- Rear end of a splash-resistant rover box, 204 mm wide and 58 mm high; it carries the handle and the controls.
- Datum: centre of the outer face; x to the rover's left, y up.
- Lid and floor screws (M3) at x = 0 and ±93.5, 16 mm in from the datum face. At ±93.5 the side walls' 1.9 mm tabs lie inside this part and are joined to it.
- Handle: M4 screws at (±51, 6), with 18 mm discs on both faces. Lifting the loaded rover puts 74 N on it, 39 mm from the wall.
- Charging socket, M8, at (10, −10). Antenna socket, 6.35 mm thread, at (−81.5, 0). Vent membrane, 12 mm across, at (81.5, 0).
- Two toggle switches at x = −36 and 59, reached from above and behind: 6 mm bush, 9 mm washer.
- Gearboxes come within 14.5 mm of the datum face, from y = −24.5 to 12.5.
- Yearly need: 300.

The switches decide the section. On the flat face they would point straight back; on a 45-degree bevel they can be worked from above as well. A 9 mm bevel leaves 9.6 mm of flat between its bends, just enough for the 9 mm washer. The lower edge has the same bevel.

The wall is a channel of 1.9 mm 5052-H32, laser-cut and bent, then anodised. Its flanges reach 23 mm inward, so the 5.1 mm holes for rivet nuts sit 16 mm in with metal all round, and they pass above and below the gearboxes.

The handle's moment is 74 × 39 = 2.9 N m, shared by two fixings; the 18 mm discs spread it over the sheet round the 4.5 mm holes. The charging socket has an 8.2 mm hole, the antenna 6.5 mm, the vent 4 mm and the toggles 6.2 mm. The toggle holes are drilled after bending, which keeps them centred on the bevel.

CAD program (FreeCAD, mm):

```python
"""Rear wall."""

import math

import FreeCAD as App
import Part
from FreeCAD import Vector

BOX_W = 204
BOX_L = 244
BOX_H = 58
WALL, BEND_R, BEVEL = 1.9, 1.9, 9
END_FLANGE = 23
SCREW_X = 93.5
END_SCREW_Y = 106
RIVET_HOLE = 5.1
M4_HOLE = 4.5
HANDLE_SPAN = 102
HANDLE_UP = 6
ANTENNA_X = 81.5
SMA_HOLE = 6.5
TOGGLE_XS = (-36, 59)
TOGGLE_HOLE = 6.2
JACK_AT, JACK_HOLE = (10, -10), 8.2             # 5.5 x 2.1 barrel socket; a plug 20 thick passes under the handle
VENT_AT = (ANTENNA_X, 0)
VENT_HOLE = 4


def bevelled_block(inset, bevel, radius):
    """A block along x with bevelled, rounded lower edges, inset from the outside of the wall."""
    x, y = -BOX_W / 2, BOX_H / 2 - inset
    points = [
        Vector(x, -y, END_FLANGE),
        Vector(x, -y, inset + bevel),
        Vector(x, -y + bevel, inset),
        Vector(x, y - bevel, inset),
        Vector(x, y, inset + bevel),
        Vector(x, y, END_FLANGE),
    ]
    block = Part.Face(Part.makePolygon(points + points[:1])).extrude(Vector(BOX_W, 0, 0))
    bends = [e for e in block.Edges
             if abs(e.CenterOfMass.x) < 1 and e.CenterOfMass.z < END_FLANGE - 1]
    return block.makeFillet(radius, bends)


def end_wall():
    """The bevelled channel of the front and rear walls: y is up, z points into the box."""
    outer = bevelled_block(0, BEVEL, BEND_R + WALL)
    inner = bevelled_block(WALL, BEVEL - WALL * (2 - math.sqrt(2)), BEND_R)
    wall = outer.cut(inner)
    for x in (-SCREW_X, 0, SCREW_X):
        wall = wall.cut(Part.makeCylinder(RIVET_HOLE / 2, 2 * BOX_H,
                                          Vector(x, -BOX_H, BOX_L / 2 - END_SCREW_Y), Vector(0, 1, 0)))
    return wall


REAR_HOLES = [(*JACK_AT, JACK_HOLE), (*VENT_AT, VENT_HOLE), (-ANTENNA_X, 0, SMA_HOLE)] + [(side * HANDLE_SPAN / 2, HANDLE_UP, M4_HOLE) for side in (-1, 1)]
ON_BEVEL = [Vector(x, (BOX_H - BEVEL) / 2, BEVEL / 2) for x in TOGGLE_XS]

wall = end_wall()
for x, y, d in REAR_HOLES:
    wall = wall.cut(Part.makeCylinder(d / 2, 3 * WALL, Vector(x, y, -WALL)))
inward = Vector(0, -1, 1)
for point in ON_BEVEL:
    wall = wall.cut(Part.makeCylinder(TOGGLE_HOLE / 2, 4 * WALL, point - inward * WALL, inward))

result = wall
Part.show(result)
```
